Front closure for an underwater lamp, used to 100 m. It holds the window on the lamp's body and lets it be changed.

Datum: the body's front shoulder, z toward the light.

- Body: 50 mm barrel up to z = -10; male thread M44 × 1 from z = -8 to 0, with a relief 42 across between barrel and thread. Inside it a spigot, 35 across, ends at z = 1.5.
- Glass: 40 across, 5 thick, resting on the spigot.
- O-ring 35 × 2: round the spigot, between shoulder and glass. It is squeezed to 1.5 once the glass is down.
- Light: leaves a 27 mm reflector at z = 0; keep at least 32 mm clear in front.

Water pushes the glass inward with 1 MPa, so your piece only has to seat it. It may not be wider than the barrel. Fifty a year, in salt water.

A threaded ring is lathe work throughout, so it is turned from 6061-T6 and hard anodised for salt water.

Its one duty is to press the glass onto the spigot, so nothing else may touch first. The skirt ends at z = -9.5, 0.5 mm short of the barrel. The step inside lies at z = 0.5, clear of the shoulder.

The lip starts at z = 6.5 on the glass and is 2.5 mm thick. Its opening is 34 mm, which clears the light and holds 3 mm of the glass's edge. The seat, 40.4 mm across, leaves the glass 0.2 mm all round.

The thread is 8 mm long and ends in a relief, 44.6 mm across and 2 mm long, so that the threading tool can run out. There the wall is 2.7 mm. Outside the ring is 50 mm, flush with the barrel, and the front edges are chamfered 1 mm.

The model, in CadQuery:

```python
"""Lamp bezel. Here z starts at the lamp's back, so the body's front shoulder, the brief's datum, lies at z = 76."""

import cadquery as cq

LAMP_D = 50
LAMP_LONG = 85
LAMP_BARREL, LAMP_THREAD, LAMP_SHOULDER = 66, 44, 76
LAMP_SPIGOT = (35, 1.5)
GLASS_D, GLASS_THICK, GLASS_PLAY, BEZEL_MOUTH, BEZEL_GAP = 40, 5, 0.4, 34, 0.5
BEZEL_RELIEF = (44.6, 2)
GLASS_Z = LAMP_SHOULDER + LAMP_SPIGOT[1]


def spun(profile):
    """A turned piece, from the corners (radius, z) of its section."""
    return cq.Workplane("XZ").polyline(profile).close().revolve(360, (0, 0, 0), (0, 1, 0))


outer, thread, seat, foot, relief = LAMP_D / 2, LAMP_THREAD / 2, (GLASS_D + GLASS_PLAY) / 2, LAMP_BARREL + BEZEL_GAP, LAMP_SHOULDER + BEZEL_GAP

result = spun([(thread, foot), (outer, foot), (outer, LAMP_LONG - 1), (outer - 1, LAMP_LONG), (BEZEL_MOUTH / 2 + 1, LAMP_LONG), (BEZEL_MOUTH / 2, LAMP_LONG - 1),
               (BEZEL_MOUTH / 2, GLASS_Z + GLASS_THICK), (seat, GLASS_Z + GLASS_THICK), (seat, relief), (BEZEL_RELIEF[0] / 2, relief),
               (BEZEL_RELIEF[0] / 2, relief - BEZEL_RELIEF[1]), (thread, relief - BEZEL_RELIEF[1])])
```
